- Holds a motor's speed controller on a drone's aluminium arm, insulated from it and safe from vibration.
- Datum: arm's top face below the board's centre; x outward, z up, mm. The arm is 18 wide, and the part is glued to it.
- Board: 50 × 25 × 1.6, underside at z = 4, to be fitted and removed without tools.
- Capacitor, 10 across and 20 long, lies along the arm from x = -27 to -47 with its axis at z = 9.2. A 1.6 mm signal pair runs below it.
- Two 4.4 mm leads at y = ±8.3 leave the board's top inboard; three 3 mm leads at y = 0 and ±8.3 leave it outboard.
- Cable ties round arm and leads at x = -28.5 and 28.
- The capacitor may reach about 85 °C. The propeller's wash must reach the board.
- 4,000 a year.

Insulation, damping and a snap fit in one piece point to rubber. EPDM stands the capacitor's 85 °C. It is pressed in a two-plate mould that parts at the underside, and the clips' lips are soft enough to strip off the steel without slides.

A 1.2 mm floor covers the arm below the board and leaves 2.8 mm of air under it. Four clips, each 5 mm long, hold the board by its long edges: a 0.8 mm ledge below and a 0.6 mm lip above, with sloping tops that guide it in. The rest of the board stays open to the wash.

The clips stand 2.7 mm beyond the arm's edge. On the bare 1.2 mm floor they would be too weak to hold the board against vibration. In rubber of 5 MPa, about 0.1 N down on each ledge would roll the clip outward by its lip's 0.6 mm. All four together would bear 0.37 N, only 2.5 times the weight of a board taken as 15 g, and beyond that the soldered leads would carry it. So the floor at each clip is 3 mm thick from y = ±6 outward. By the same sum that raises the 0.37 N to about 7 N, and it leaves 1 mm of air under the board there. So short and thick a strip also gives at its root, but even a third of the 7 N is 16 times the board's weight. Under 1 N sideways at its lip still opens a clip, so the board goes in and out by hand.

At each end a saddle 5.5 mm long rises to z = 5.6, level with the board's top. The leads run out straight, and the ties press them on rubber and not on the solder joints.

Inboard, a 6 mm wide rest has a trough that fits the capacitor's round side. A 2 mm groove in its floor lets the signal pair through.

The part in build123d (millimetres):

```python
"""Controller cradle. Lies on the arm and insulates it. Four clips hold the board by its edges, and the ties press capacitor and leads on the two saddles."""

from build123d import *

ARM_W = 18
ESC_Z = 4
ESC_L = 50
ESC_W = 25
BOARD_T = 1.6
ESC_TOP = ESC_Z + BOARD_T
CAP_D = 10
CAP_H = 9.2
CRADLE_FLOOR, CRADLE_PLAY, SADDLE_L, SADDLE_BEVEL = 1.2, 0.1, 5.5, 0.8  # a rubber cradle under board, capacitor and leads
CAP_REST, SIGNAL_GROOVE = (15, 6), 2
CLIP_X, CLIP_L, CLIP_WALL, CLIP_LEDGE, CLIP_LIP, CLIP_HEAD = 12, 5, 1.4, 0.8, 0.6, 1.4
CLIP_ROOT_Y, CLIP_ROOT_T = 6, 3  # from here outward a thicker floor carries each clip beyond the arm's edge
SIGNAL_LEAD = 1.6
UP = (Align.CENTER, Align.CENTER, Align.MIN)

end, side = ESC_L / 2 + CRADLE_PLAY, ESC_W / 2 + CRADLE_PLAY
ledge, lip, back, top = ESC_W / 2 - CLIP_LEDGE, ESC_W / 2 - CLIP_LIP, side + CLIP_WALL, ESC_TOP + CLIP_HEAD
saddle = [(end, 0), (end + SADDLE_L, 0), (end + SADDLE_L, ESC_TOP - SADDLE_BEVEL), (end + SADDLE_L - SADDLE_BEVEL, ESC_TOP), (end, ESC_TOP)]
clip = [(0, 0), (back, 0), (back, top), (side, top), (lip, ESC_TOP + CLIP_HEAD / 3), (lip, ESC_TOP), (side, ESC_TOP), (side, ESC_Z), (ledge, ESC_Z), (ledge, CLIP_ROOT_T), (CLIP_ROOT_Y, CLIP_ROOT_T), (CLIP_ROOT_Y, CRADLE_FLOOR), (0, CRADLE_FLOOR)]
with BuildPart() as cradle:
    Box(2 * end, ARM_W, CRADLE_FLOOR, align=UP)
    with BuildSketch(Plane.XZ):
        Polygon(*saddle, align=None)
        mirror(about=Plane.YZ)
    extrude(amount=ARM_W / 2, both=True)
    with BuildSketch(Plane.YZ.offset(-CLIP_X), Plane.YZ.offset(CLIP_X)):
        Polygon(*clip, align=None)
        mirror(about=Plane.YZ)
    extrude(amount=CLIP_L / 2, both=True)
    with Locations((-end, 0)):
        Box(*CAP_REST, ESC_TOP, align=(Align.MAX, Align.CENTER, Align.MIN))
    with BuildSketch(Plane.YZ.offset(-end)), Locations((0, CAP_H)):
        Circle(CAP_D / 2)
        Rectangle(SIGNAL_GROOVE, 2 * (CAP_H - ESC_Z + SIGNAL_LEAD))
    extrude(amount=-CAP_REST[0], mode=Mode.SUBTRACT)

result = cradle.part
```
